Two of these screws stand on one line in the middle of a tandem pump, outer ends facing each other. Each backs a sealed plug and so sets the greatest flow of one pump.

Measured from the joint face of the housing, inward:
- The wall is 28 mm thick and tapped M20.
- An M20 locknut, 10 mm high, sits on its inner side.
- The opposite screw's wall begins 72 mm beyond this one.
- At the highest setting the tip stands 1.8 mm outside the joint face. It must be able to advance at least 7 mm from there.

The plug presses on the tip with 43 kN. A mechanic must turn the screw and hold it while tightening the nut, with the other screw in place. 2,400 a year, exposed to weather.

A hexagon socket is the usual answer, but the screws end only 21.5 mm apart and a key would not go in. The tail is therefore turned to 16 mm for 7 mm and milled with two flats, 13 mm across, for an open spanner from the side.

The length adds up from the job: 1.8 mm of tip, 28 of wall, 10 of nut, 8.2 for setting and 7 of flats make 55 mm. The thread covers the first 48, so the nut stays fully engaged through the 7 mm of advance.

The 43 kN over the M20 stress area of 245 mm² is 176 MPa, and the flat tip, 16.8 mm across, sees 194 MPa. Turned 42CrMo4 bar carries both. The flats lie outside the nut and see no thrust. Paint protects the exposed end.

CAD program (build123d, mm):

```python
"""Max flow screw. Z runs inward from the tip, which at the highest setting stands 1.8 mm outside the joint face."""

from build123d import *

UP = (Align.CENTER, Align.CENTER, Align.MIN)
M20 = (20, 2.5)
FLOW_SCREW_L, FLOW_THREAD_L, FLOW_FLATS = 55, 48, 13


def outline(points):
    """A face through points; a third number is the radius of the arc to that point, clockwise if positive."""
    with BuildSketch(mode=Mode.PRIVATE) as sketch:
        with BuildLine():
            for a, b in zip(points, [*points[1:], points[0]]):
                RadiusArc(a[:2], b[:2], b[2]) if len(b) == 3 else Line(a[:2], b)
        make_face()
    face = sketch.face()
    return face if face.normal_at().Z > 0 else -face


def turned(points):
    revolve(Plane.XZ * outline(points), Axis.Z)


FLOW_SCREW = [(8.4, 0), (M20[0] / 2, 1.6), (M20[0] / 2, FLOW_THREAD_L), (8, FLOW_THREAD_L), (8, FLOW_SCREW_L)]

with BuildPart() as screw:  # flats for a spanner, since the two screws face each other
    turned([(0, 0), *FLOW_SCREW, (0, FLOW_SCREW_L)])
    with Locations((0, 0, FLOW_THREAD_L)), GridLocations(2 * FLOW_FLATS, 0, 2, 1):
        Box(FLOW_FLATS, M20[0], FLOW_SCREW_L, align=UP, mode=Mode.SUBTRACT)

result = screw.part
```
